- Job: bring current from an outer phase bar to the panel's centre line, where two opposed breaker poles take up to 60 A each. One design must serve the left and the right bar.
- Datum: the centre line and the bar's front face.
- The bar is 25 wide, centred at 53, with an M5 thread there.
- The poles' terminals land 21 in front of the bar. Their M5 screws are 7 to either side of the centre line, with no access from behind.
- An insulating barrier already covers the bar. Its wall, 44.5 to 47 from the centre line, has a doorway 12.6 wide and 11.5 high, through which the piece slides onto the bar. Toward the centre it lies between ribs 23 apart.
- Rows repeat every 25.4, and the next row is another phase.
- 18,000 a year.

Two 60 A poles make 120 A. Copper of 12 × 5 carries that at 120 / 60 = 2 A/mm². The 5 mm also gives each line screw nearly a full diameter of M5 thread, so no nut is needed where nobody can reach.

The strap is a Z. Its foot lies on the bar, its riser stands 34 to 39 from the centre line, and its pad ends 13 past that line. The riser is thus 5.5 clear of the barrier's wall, and only the flat foot has to pass the doorway. At 12 wide, the foot has 0.3 of play at each side there, which keeps it from turning as its screw is tightened. It also leaves 13.4 to the next strap.

The bends have an inner radius of 4, with 3 straight between them. The two threads lie evenly about the centre line, so the same strap, turned half round, serves the other bar. At 18,000 a year a progressive die pays. The threads are tapped after folding, and the strap is tinned.

The model, in OpenSCAD:

```openscad
// Outer strap.

$fn = 96;

BUS_X = 53;
BUS_T = 6;
BUS_Z = 36;
BUS_FACE = BUS_Z + BUS_T;
STRAP_W = 12;
STRAP_T = 5;
STRAP_R = 4;
STRAP_FACE = 63;
STRAP_FOOT = 9;
STRAP_PAD = 13;
STRAP_RISER = 19;
LINE_SCREW_X = 7;
SIDES = [1, -1];

STRAP_H = STRAP_FACE - BUS_FACE;

function arc(centre, r, from, to, steps = $fn / 4) =
    [for (i = [0:steps])
        let (a = from + (to - from) * i / steps)
        centre + r * [cos(a), sin(a)]];

// The section of the folded sheet: both faces of a bend share its centre, STRAP_R is the inner radius.
module outer_strap_section() {
    riser = STRAP_RISER - BUS_X;
    outer_r = STRAP_R + STRAP_T;
    low_bend = [riser - outer_r, outer_r];
    high_bend = [riser + STRAP_R, STRAP_H - outer_r];

    polygon(concat(
        [[-BUS_X - STRAP_FOOT, 0]],
        arc(low_bend, outer_r, -90, 0),
        arc(high_bend, STRAP_R, 180, 90),
        [[STRAP_PAD, STRAP_H - STRAP_T], [STRAP_PAD, STRAP_H]],
        arc(high_bend, outer_r, 90, 180),
        arc(low_bend, STRAP_R, 0, -90),
        [[-BUS_X - STRAP_FOOT, STRAP_T]]
    ));
}

module hole(x, d, z) {
    translate([x, 0, z])
        cylinder(d = d, h = 3 * STRAP_T, center = true);
}

difference() {
    rotate([90, 0, 0])
        linear_extrude(STRAP_W, center = true)
            outer_strap_section();
    for (side = SIDES)
        hole(side * LINE_SCREW_X, 5, STRAP_H);  // M5
    hole(-BUS_X, 5.3, 0);  // clears the M5 screw into the bar
}
```
